- Keeps two ball bearings apart on the shaft of a drone's motor.
- The bearings are 6001: 12 × 28 × 8 mm. Their facing sides are 12 mm apart.
- Their inner rings are 17.1 mm across at the face; the outer rings must not be touched.
- The shaft is 12 mm, and turns at up to 4,300 rpm.
- When the lower bearing is pressed on, this part stops it and passes the force to the upper inner ring: allow 1 kN.
- It has to slide on by hand. Damp air can reach it.
- 800 a year.

The spacer turns with the shaft and touches only the inner rings, so a plain sleeve does the job.

Its length is 12 mm, the distance between the bearings. If it were short, the lower ring would go too far up the shaft and leave a gap above the circlip. The outside is 16 mm, which stays inside the 17.1 mm ring face and so clears seals and outer rings. The bore is 12.2 mm: it slides over the shaft by hand, yet its wall stays nearly centred, which matters for balance.

That leaves a 1.9 mm wall and 84 mm² of section. One kilonewton makes 12 MPa, so strength is no issue. 303 stainless turns easily from bar and doesn't rust against the bearings. Both faces and the bore come from one turning job, then the edges are tumbled.

CAD program (CadQuery, mm):

```python
"""Bearing spacer."""

import cadquery as cq

BEARING_W = 8
BEARING_Z = (22, 42)
SHAFT_COLLAR = 16
SPACER_BORE = 12.2


def ring(outside, inside, z0, z1):
    return (
        cq.Workplane("XY", origin=(0, 0, z0))
        .circle(outside / 2)
        .circle(inside / 2)
        .extrude(z1 - z0)
    )


def make_bearing_spacer():
    """Between the inner rings: it carries the force that presses the lower one on, and stops it."""
    return ring(SHAFT_COLLAR, SPACER_BORE, BEARING_Z[0] + BEARING_W, BEARING_Z[1])


result = make_bearing_spacer()
```
